- Holds a cooling blower behind a motor and leads its air forward.
- Datum: axis and front shoulder; x across, y up, z rearward.
- In front, up to z 0: sheet sleeve, 190 square outside, 1 thick, corners bevelled 19, with the bevels' ends rounded 13.5 outside.
- Behind, at z 143: inlet cap with spigot Ø183.8 x 3.
- Blower, 1.05 kg, 0.25 Nm: foot Ø72 at z 68, four M4 on radius 29 at 45°, 6 mm cable in the middle; wheel Ø160 from z 85 to 136.
- Four Ø8 rods on Ø215 at 45° pass through and clamp it endwise.
- On top: terminal box, seat at y 97.5, centre z 34, four M4 on 36 (along z) x 58, cable at z 18; two plates with Ø2.5 pins at z 127, x ±34.5, and z 101, x ±23.5.
- No lower than 100 below the axis.
- 400 a year.

Two open rooms with a web between them leave a two-part sand mould easily, so it is A356, sand cast; 400 a year would not carry a die. The parting lies at z 63, in the middle of the web, and the outside falls away by 1° both ways from there. It is fullest at 96.7 from the axis, inside the limit.

The 6 mm web carries the blower on four spokes 24 wide. The windows between them lie at the corners, where they pass both the air and the rods. A boss brings the foot's seat to z 68, turned to centre it. The wall is 7 mm at the web and thins toward both ends with the draft, which leaves about 10 mm round the wheel.

At the front a step 6 mm long enters the sleeve with 0.3 of play a side. At the rear a Ø184 recess, 4 deep, centres the cap. A pad on top is milled flat for the terminal box.

The model, in CadQuery:

```python
"""Blower housing, built from its front shoulder. Names that end in _X are places along the motor, where that shoulder lies at 489."""

import math
import cadquery as cq

SIDE = 190
BEVEL = 19
BLEND = 13.5
CORNERS = (45, 135, 225, 315)
STOCK = 2  # left on castings for machining
DRAFT = 1
CLEAR = {2.5: 2.9, 3: 3.4, 4: 4.5, 5: 5.5, 6: 6.6, 8: 9}
SHEET_T = 1
STEP_PLAY = 0.3
BLOWER_X, BLOWER_L, BLOWER_PARTING, BLOWER_GROW = 489, 143, 63, 1.7
BLOWER_WALL, BLOWER_STEP, WEB_T, WEB_R, SPOKE_W = 7, 6, 6, 50, 24
FAN_SEAT, FAN_D, FAN_SCREW_R, FAN_LEAD_HOLE = 68, 72, 29, 16
INLET_SPIGOT_D = 184
INLET_SPIGOT_H = 3
RATING_PLATE_X, RATING_PLATE = 616, (26, 78)
ARROW_PLATE_X, ARROW_PLATE = 590, (18, 56)
RIVET_D = 2.5
RIVET_INSET = 4.5
BOX_X = 523
BOX_PAD, BOX_PAD_HEIGHT, BOX_SCREWS = (58, 74), 97.5, (36, 58)
GROMMET_AT = (-16, 0)
GROMMET_CLEAR_D = 15


def polar(r, angle):
    return r * math.cos(math.radians(angle)), r * math.sin(math.radians(angle))


def circle_of(r, angles):
    return [polar(r, a) for a in angles]


def grid_of(sizes):
    return [(i * sizes[0] / 2, j * sizes[1] / 2) for i, j in ((1, 1), (-1, 1), (-1, -1), (1, -1))]


def slope(length, angle=DRAFT):
    return length * math.tan(math.radians(angle))


def square(grow=0.0):
    """The motor's bevelled square, larger all round by grow."""
    return (
        cq.Sketch()
        .rect(SIDE + 2 * grow, SIDE + 2 * grow)
        .vertices()
        .chamfer(BEVEL + grow * (2 - math.sqrt(2)))
        .reset()
        .vertices()
        .fillet(BLEND + grow)
        .reset()
    )


def level(z):
    return cq.Workplane("XY", origin=(0, 0, z))


def drafted(sketch, start, end, angle=DRAFT):
    """A sketch carried from the height start to the height end, narrowing on its way."""
    solid = cq.Workplane("XY").placeSketch(sketch).extrude(abs(end - start), taper=angle)
    if end < start:
        solid = solid.mirror("XY")
    return solid.translate((0, 0, start))


STEP_GROW = -SHEET_T - STEP_PLAY
INLET_REGISTER_Z = BLOWER_L - INLET_SPIGOT_H - 1
RIVETS = [(x, side * (size[1] / 2 - RIVET_INSET)) for x, size in ((RATING_PLATE_X, RATING_PLATE), (ARROW_PLATE_X, ARROW_PLATE)) for side in (1, -1)]


def blower_casting():
    front, rear = -BLOWER_STEP - STOCK, BLOWER_L + STOCK
    casting = drafted(square(BLOWER_GROW), BLOWER_PARTING, front)
    casting = casting.union(drafted(square(BLOWER_GROW), BLOWER_PARTING, rear))

    # pad for the terminal box
    pad = cq.Sketch().push([(0, BOX_PAD_HEIGHT + STOCK - 3)]).rect(BOX_PAD[1] + 2, 7).reset()
    casting = casting.union(drafted(pad, BLOWER_PARTING, BOX_X - BOX_PAD[0] / 2 - BLOWER_X))

    for end, way in ((front, -1), (rear, 1)):
        depth = abs(end - BLOWER_PARTING) - WEB_T / 2
        casting = casting.cut(drafted(square(BLOWER_GROW - BLOWER_WALL + slope(depth)), end, end - way * depth))

    # air windows between the four spokes that carry the blower
    windows = (
        square(BLOWER_GROW - BLOWER_WALL - 1)
        .circle(WEB_R, mode="s")
        .rect(SIDE, SPOKE_W, mode="s")
        .rect(SPOKE_W, SIDE, mode="s")
        .reset()
        .vertices()
        .filter(lambda v: min(abs(v.X), abs(v.Y)) < SPOKE_W)
        .fillet(6)
        .reset()
    )
    for way in (-1, 1):
        casting = casting.cut(drafted(windows, BLOWER_PARTING + way * WEB_T / 2, BLOWER_PARTING, 3))

    fan_boss = (
        level(BLOWER_PARTING + WEB_T / 2)
        .circle(FAN_D / 2 + 6)
        .extrude(FAN_SEAT + STOCK - BLOWER_PARTING - WEB_T / 2, taper=15)
    )
    return casting.union(fan_boss)


# looks outward from the pad, with x along the motor
top = cq.Workplane(cq.Plane(origin=(0, BOX_PAD_HEIGHT, -BLOWER_X), xDir=(0, 0, 1), normal=(0, 1, 0)))

housing = blower_casting().intersect(
    level(-BLOWER_STEP).rect(2 * SIDE, 2 * SIDE).extrude(BLOWER_STEP + BLOWER_L)
)

# step for the air cover
step = (
    level(-BLOWER_STEP)
    .placeSketch(square(10))
    .extrude(BLOWER_STEP)
    .cut(level(-BLOWER_STEP).placeSketch(square(STEP_GROW)).extrude(BLOWER_STEP))
)
housing = housing.cut(step)

housing = (
    housing.copyWorkplane(level(BLOWER_L))
    .circle(INLET_SPIGOT_D / 2)
    .cutBlind(INLET_REGISTER_Z - BLOWER_L)
    .copyWorkplane(level(FAN_SEAT))
    .circle(FAN_D / 2 + 0.1)
    .cutBlind(2 * STOCK)
    .pushPoints([(0, 0)])
    .hole(FAN_LEAD_HOLE, 10)
    .pushPoints(circle_of(FAN_SCREW_R, CORNERS))
    .hole(CLEAR[4], 10)
)

housing = (
    housing.copyWorkplane(top)
    .pushPoints([(BOX_X, 0)])
    .rect(SIDE, SIDE)
    .cutBlind(10)
    .pushPoints([(BOX_X + x, y) for x, y in grid_of(BOX_SCREWS)])
    .hole(4, 10)
    .pushPoints([(BOX_X + GROMMET_AT[0], GROMMET_AT[1])])
    .hole(GROMMET_CLEAR_D, 10)
    .pushPoints(RIVETS)
    .hole(RIVET_D, 10)
)

result = housing
```
